We need the lid of a toy quadcopter's body, 100,000 a year, for dry rooms. Sizes in mm from the floor under the centre, z up.
- It meets the lower half at z 21 on a 46.4 dia drum. Outboard of each motor the lower half has a screw lug, 4.9 wide, that rises to z 23. 1.4 screws come from below: 8.2 outboard of each motor axis (z 23 to 27.5) and at (±13.2, ±9) (z 17 to 22.2).
- Motors at (±36.3, ±36.3): 7.0 dia, tops at z 32.95 with a 2.6 boss. Keep them upright and in. Propeller hubs begin at z 34.6.
- A guard drops on: collars of 9.3 bore rest at z 28. On the tangential sides of each, two spring loops, 5.75 from the axis, have eyes 2.1 wide with lower edges at z 25.9. A crash brings 100 N.
- Cover disc: 43 dia, spigot 25.8, seat z 30.6.
- Nose and tail domes: hold down ears at y ±(25.9 to 26.9), tops z 26.1.
- Squeeze sensor foam, 6 x 6 at (-15.5, 0), top z 28, by 1; it needs outside air pressure.

Each motor gets a sleeve with a funnel, so the lid finds all four cans as it comes down. The sleeve guides the can with 0.2 mm of play. A lip 0.3 mm above the can shuts it in, and the sleeve ends at z 34.1, 0.5 mm under the propeller hub.

Outside, the sleeve steps down to a 9.1 mm neck at z 28, where the guard's collar rests. Two barbs reach 6.2 mm from the axis and catch the loops by 0.45 mm.

ABS, injection moulded with 1.0 mm walls, takes thread-forming screws in 1.1 mm pilots. The four inner screws reach 5.2 mm into long pillars, which are cored from above under the cover disc to avoid thick plastic. A flat under each barb lets the core form its catching face.

Bulkheads hold down the dome ears. Two ribs squeeze the foam by 1.1 mm. Two 4.2 mm ports and four 1.1 mm holes admit outside pressure.

CAD program (build123d, mm):

```python
"""Upper shell."""

import functools
import math
from build123d import *

ROTOR_XY = 36.3
ROTOR_R = ROTOR_XY * math.sqrt(2)
CORNERS = [(-1, -1), (1, -1), (1, 1), (-1, 1)]  # signs of x and y at the four corners
LOOP_EYE_Z = 25.9
WALL, DRAFT = 1.0, 1.5
SEAM_Z, BELLY_Z, DECK_Z = 21.0, 16.0, 30.6
DRUM_R = 23.2
DRUM_TOP_R = 22.9
DECK_R = 22.0
BEZEL_Z = 31.8
DECK_HOLE_R = 13.0
PORT_D, PORT_Z = 4.2, 25.4
SHOULDER_ANGLE = 55.5
SHOULDER_PLAN = [(17.0, 14.3), (30.0, 4.4)]  # radius, half width
SHOULDER_TOP = [(17.0, 30.3), (22.0, 30.3), (29.0, 28.5), (30.0, 26.8)]  # radius, height
SHOULDER_BOTTOM = [(17.0, 16.5), (20.0, 16.5), (30.0, 18.1)]
VENT_D, VENT_RADII = 1.1, (23.6, 26.4)
ARM_ROOT_R, ARM_LAP = 29.5, 3.0
ARM_HALF, ARM_TOP, ARM_BOTTOM = (2.5, 3.7), (26.1, 27.1), (20.0, 18.4)  # at the rotor axis, at the shoulder
EDGE_R = 0.5
HOOD_Y, HOOD_R, HOOD_LIP_Y = 25.7, 11.4, 34.0
HOOD_SHAPE, CHIN_SHAPE = (11.0, 22.0, 5.4, 30.8), (5.2, 32.0, 2.5, 28.3)  # height, crown radius, corner radius, y of the mouth at that height
PLAY = 0.15
POD_R, POD_STEP_R, POD_STEP_Z, POD_ROOM_R = 5.7, 5.55, 28.0, 4.4
NECK_R, POD_TOP, POD_MOUTH_R = 4.55, 34.1, 2.6
LUG_AT = 8.2
LUG_Z = 23.0
LUG_D = 3.4
LUG_FOOT_D = 4.9
BARB_W, BARB_OUT, BARB_Z = 1.7, 6.2, LOOP_EYE_Z + 0.25
MOTOR_D, MOTOR_L, MOTOR_Z = 7.0, 20.0, 12.95
NECK_PLAY = 0.2
MOTOR_END_PLAY = 0.3
NECK_GUIDE = 4.5
DISC_R = 21.5
DISC_SEAT_R = DISC_R + 0.4  # the spigot centres the disc; the gap round it takes the stub of its gate
EYE_R = 6.4
EYE_Z = 23.6
EYE_BACK_Y = 25.9
EAR_H = 5.0
EAR_T = 1.0
CRADLE_EAR_Z = 13.0
SCREW_L = 6.0
BODY_SCREW_L = 8.0
PILOT_D = 1.1
COUNTERBORE_H = 1.2
BOSS_D = 3.2
BODY_SCREW_X, BODY_SCREW_Y = 13.2, 9.0
BOARD_Z = 23.0
BOARD_T = 1.0
BOARD_TOP = BOARD_Z + BOARD_T
BAROMETER_AT = (-15.5, 0.0)
FOAM_W = 6.0
FOAM_T = 4.0
FOAM_SQUEEZE = 1.1
UP = (Align.CENTER, Align.CENTER, Align.MIN)
SLOPE = math.tan(math.radians(DRAFT))


def polar(radius, angle, z=0.0):
    return Vector(radius * math.cos(math.radians(angle)), radius * math.sin(math.radians(angle)), z)


def rod(start, end, d):
    return Solid.make_cylinder(d / 2, (end - start).length, Plane(start, z_dir=end - start))


def face(points, plane=Plane.XY):
    return Face(Wire.make_polygon([plane.from_local_coords(p) for p in points]))


def turned(profile):
    """A solid of revolution about z from (radius, z) corners."""
    with BuildPart() as part:
        revolve(face(profile, Plane.XZ), axis=Axis.Z)
    return part.solid()


def across(profile, width, plane=Plane.XZ):
    """A profile drawn out to both sides of its plane."""
    with BuildPart() as part:
        extrude(face(profile, plane.offset(-width / 2)), amount=width, dir=plane.z_dir)
    return part.solid()


def tapered(outline, z0, z1, draft=DRAFT):
    """A prism on a convex outline that narrows from z0 to z1, with flat sides."""
    low = [Vector(x, y, z0) for x, y in outline]
    middle, step = sum(low, Vector()) / len(low), abs(z1 - z0) * math.tan(math.radians(draft))
    inward = [(b - a).cross(Vector(0, 0, 1)).normalized() for a, b in zip(low, low[1:] + low[:1])]
    inward = [n if n.dot(middle - p) > 0 else -n for n, p in zip(inward, low)]
    high = [p + (m + n) * (step / (1 + m.dot(n))) + Vector(0, 0, z1 - z0) for p, m, n in zip(low, inward[-1:] + inward, inward)]
    sides = [[low[k - 1], low[k], high[k], high[k - 1]] for k in range(len(low))]
    return Solid(Shell([Face(Wire.make_polygon(corners)) for corners in (low, high, *sides)]))


def both_sides(half):
    """A closed outline from its half on the +y side."""
    return [*half, *[(x, -y) for x, y in reversed(half)]]


def block(x0, x1, half_width, z0, z1, draft=DRAFT):
    return tapered(both_sides([(x0, half_width), (x1, half_width)]), z0, z1, draft)


def lug(d, z0, z1, draft=0.0):
    """A round-ended lug from a pod's axis out to its screw."""
    with BuildPart() as part:
        with BuildSketch(Plane.XY.offset(z0)):
            SlotCenterPoint((LUG_AT / 2 + 1, 0), (LUG_AT, 0), d)
        extrude(amount=z1 - z0, taper=draft)
    return part.part


def at_pods(shape):
    """Copies at the four rotor axes, with x pointing outward."""
    return [shape.moved(Rot(0, 0, 45 + 90 * k) * Pos(ROTOR_R, 0, 0)) for k in range(4)]


def both_ends(shape):
    return [shape, shape.rotate(Axis.Z, 180)]


def at_corners(shape):
    return both_ends(shape) + both_ends(shape.mirror(Plane.YZ))


ARM_ROOT = polar(ARM_ROOT_R, SHOULDER_ANGLE)
ARM_WAY = ARM_ROOT - Vector(ROTOR_XY, ROTOR_XY)
ARM_PLANE = Plane((ROTOR_XY, ROTOR_XY, 0), x_dir=ARM_WAY, z_dir=(0, 0, 1))
BODY_SCREWS = [(sx * BODY_SCREW_X, sy * BODY_SCREW_Y) for sx, sy in CORNERS]
MOTOR_TOP = MOTOR_Z + MOTOR_L
PILOT_TOP = CRADLE_EAR_Z + COUNTERBORE_H + BODY_SCREW_L + 0.8


def shoulder(side, inset):
    """The faceted block between drum and arm, above (side 1) or below (-1) the seam."""
    (r0, w0), (r1, w1) = SHOULDER_PLAN
    narrower = inset * math.hypot(1, (w0 - w1) / (r1 - r0))
    plan = both_sides([(r0, w0 - narrower), (r1 - inset, w1 - narrower + inset * (w0 - w1) / (r1 - r0))])
    crest = [(r, z - side * inset * 1.05) for r, z in (SHOULDER_TOP if side > 0 else SHOULDER_BOTTOM)]
    if inset and side > 0:
        crest[-2:] = [(r - inset / 2, z) for r, z in crest[-2:]]
    solid = tapered(plan, SEAM_Z, SEAM_Z + side * 10) & across([(r0, SEAM_Z), *crest, (crest[-1][0], SEAM_Z)], 4 * w0)
    return solid.rotate(Axis.Z, SHOULDER_ANGLE)


def arm(side, inset):
    """The tapered arm from a rotor axis into its shoulder."""
    length = ARM_WAY.length + ARM_LAP + 2 * inset
    share = length / ARM_WAY.length
    tip, root = ARM_TOP if side > 0 else ARM_BOTTOM
    start = 3.2
    height = lambda x: tip + (root - tip) * x / ARM_WAY.length - side * inset
    plan = both_sides([(0, ARM_HALF[0] - inset), (length, ARM_HALF[0] + (ARM_HALF[1] - ARM_HALF[0]) * share - inset)])
    with BuildPart() as part:
        add(tapered(plan, SEAM_Z, SEAM_Z + side * 8))
        add(across([(start, SEAM_Z), (start, height(start)), (length, height(length)), (length, SEAM_Z)], 12), mode=Mode.INTERSECT)
        if not inset:
            fillet([e for e in part.edges() if e.length > 15 and abs(e.center().Z - SEAM_Z) > 0.1], EDGE_R)
    return part.part.moved(ARM_PLANE.location)


def hood(side, inset):
    """The domed hood over the nose ball or tail lens (side 1), or the chin under it (-1); its mouth leans back."""
    height, crown, corner, lip_y = HOOD_SHAPE if side > 0 else CHIN_SHAPE
    with BuildPart() as part:
        with BuildSketch(Plane.XZ) as section:
            Polygon((0, 0), (HOOD_R - inset, 0), (HOOD_R - inset - SLOPE * height, side * height), (0, side * height), align=None)
            with Locations((0, side * (height - crown))):
                Circle(crown - inset, mode=Mode.INTERSECT)
            fillet(section.vertices().filter_by(lambda v: v.X > 1 and abs(v.Y) > 0.1), corner - inset)
        revolve(axis=Axis.Z)
        split(bisect_by=Plane((0, HOOD_LIP_Y - HOOD_Y, 0), z_dir=(0, height, side * (HOOD_LIP_Y - lip_y))), keep=Keep.BOTTOM)
    return part.part.moved(Pos(0, HOOD_Y, SEAM_Z))


def limbs(side, inset):
    return [*at_corners(shoulder(side, inset)), *at_corners(arm(side, inset)), *both_ends(hood(side, inset))]


@functools.cache
def upper_room(wall=WALL):
    """The hollow of the upper shell; a funnel leads each motor into the pod's neck, which guides it with play."""
    seat, lip = (MOTOR_D + NECK_PLAY) / 2, MOTOR_TOP + MOTOR_END_PLAY
    bore = [(0, SEAM_Z), (POD_ROOM_R + 0.3, SEAM_Z), (POD_ROOM_R, SEAM_Z + 0.5), (POD_ROOM_R - 0.1, POD_STEP_Z - 1.6), (seat + 0.25, POD_STEP_Z - 0.9),
            (seat + 0.02, MOTOR_TOP - NECK_GUIDE), (seat - 0.03, lip), (0, lip)]
    with BuildPart() as room:
        add(turned([(0, SEAM_Z), (DRUM_R - wall, SEAM_Z), (DRUM_TOP_R - wall, DECK_Z - 1.6), (DECK_R - 0.6, DECK_Z - wall), (0, DECK_Z - wall)]))
        add(limbs(1, wall))
        add(block(-DRUM_R, DRUM_R, DISC_SEAT_R + wall, DECK_Z - wall, POD_TOP, 1), mode=Mode.SUBTRACT)
        add(at_pods(turned(bore)))
    return room.part


def barb_relief():
    """The flat under a barb, through which the core reaches its catching face."""
    section = [(POD_STEP_R - 0.2, SEAM_Z - 1), (POD_STEP_R - 0.05, BARB_Z), (BARB_OUT + 0.1, BARB_Z), (BARB_OUT + 0.5, SEAM_Z - 1)]
    return across(section, 2 * BARB_W, Plane.YZ) & block(-BARB_W / 2 - 0.45, BARB_W / 2 + 0.45, 9, SEAM_Z - 1, BARB_Z, 3.5)


def lug_notch():
    """The notch in a pod's sleeve that the lower shell's lug keys into."""
    return lug(LUG_FOOT_D + 2 * PLAY + 0.4, SEAM_Z - 1, LUG_Z, 3.5)


def eye_room():
    """The room that the skirt of ball or lens takes."""
    return rod(Vector(0, EYE_BACK_Y - 2, EYE_Z), Vector(0, EYE_BACK_Y + 3, EYE_Z), 2 * (EYE_R + 2 * PLAY))


def port():
    """The round opening in each flank."""
    return rod(Vector(DRUM_R - 2.5, 0, PORT_Z), Vector(DRUM_R + 1, 0, PORT_Z), PORT_D)


sleeve = [(0, SEAM_Z), (POD_R, SEAM_Z), (POD_STEP_R, POD_STEP_Z), (NECK_R, POD_STEP_Z), (NECK_R - 0.1, POD_TOP - 0.5), (NECK_R - 0.6, POD_TOP), (0, POD_TOP)]
barb = [(POD_STEP_R - 0.4, BARB_Z), (BARB_OUT, BARB_Z), (BARB_OUT, BARB_Z + 0.3), (POD_STEP_R - 0.1, POD_STEP_Z - 0.2), (POD_STEP_R - 0.4, POD_STEP_Z - 0.2)]
floor = BELLY_Z + WALL
pillar = [(PILOT_D / 2 + 0.2, floor), (BOSS_D / 2 - 0.3, floor), (BOSS_D / 2, floor + 0.3), (BOSS_D / 2 + 0.2, DECK_Z - 0.5), (0, DECK_Z - 0.5),
          (0, PILOT_TOP), (PILOT_D / 2 - 0.03, PILOT_TOP), (PILOT_D / 2 + 0.03, floor + 0.3)]
with BuildPart() as pod:
    add(turned(sleeve))
    add(lug(LUG_D, LUG_Z, POD_STEP_Z, 1))
    add(both_ends(across(barb, BARB_W, Plane.YZ)))
    add([*both_ends(barb_relief()), lug_notch()], mode=Mode.SUBTRACT)
    with Locations((LUG_AT, 0, LUG_Z)):
        add(turned([(0, 0), (PILOT_D / 2 + 0.2, 0), (PILOT_D / 2 + 0.03, 0.3), (PILOT_D / 2 - 0.03, SCREW_L), (0, SCREW_L)]), mode=Mode.SUBTRACT)
    with Locations((0, 0, MOTOR_TOP)):
        Cylinder(POD_MOUTH_R, 2, align=UP, mode=Mode.SUBTRACT)
with BuildPart() as shell:
    add(turned([(0, SEAM_Z), (DRUM_R, SEAM_Z), (DRUM_TOP_R, BEZEL_Z - 0.3), (DRUM_TOP_R - 0.3, BEZEL_Z), (0, BEZEL_Z)]))
    add(limbs(1, 0))
    add(at_pods(pod.part))
    with Locations((0, 0, DECK_Z)):  # seat of the top disc, inside the bezel
        Cylinder(DISC_SEAT_R, 3, align=UP, mode=Mode.SUBTRACT)
    add(upper_room(), mode=Mode.SUBTRACT)
    with Locations(BODY_SCREWS):  # screw pillars, cored from under the disc
        add(turned(pillar))
        add(turned([(0, PILOT_TOP + WALL), (0.7, PILOT_TOP + WALL), (0.85, DECK_Z), (0, DECK_Z)]), mode=Mode.SUBTRACT)
    # bulkheads that hold down the ears of ball and lens
    keeper = block(-HOOD_R, HOOD_R, EAR_T / 2 + 0.05, POD_TOP, EYE_Z + EAR_H / 2 + 0.25, 0.6).moved(Pos(0, EYE_BACK_Y + EAR_T / 2, 0))
    add(both_ends((keeper - eye_room()) & hood(1, WALL / 2)))
    with Locations(BAROMETER_AT):  # ribs that press on the foam
        with GridLocations(0, FOAM_W / 2, 1, 2):
            add(block(-FOAM_W / 2 + 0.7, FOAM_W / 2, 0.5, DECK_Z - 0.5, BOARD_TOP + FOAM_T - FOAM_SQUEEZE))
    with Locations((0, 0, DECK_Z - WALL)):
        Cylinder(DECK_HOLE_R, WALL, align=UP, mode=Mode.SUBTRACT)
    add(both_ends(port()), mode=Mode.SUBTRACT)
    with Locations([polar(r, angle, POD_STEP_Z - 0.5) for r in VENT_RADII for angle in (-SHOULDER_ANGLE, 180 + SHOULDER_ANGLE)]):
        Cylinder(VENT_D / 2, 4, align=UP, mode=Mode.SUBTRACT)

result = shell.part
```
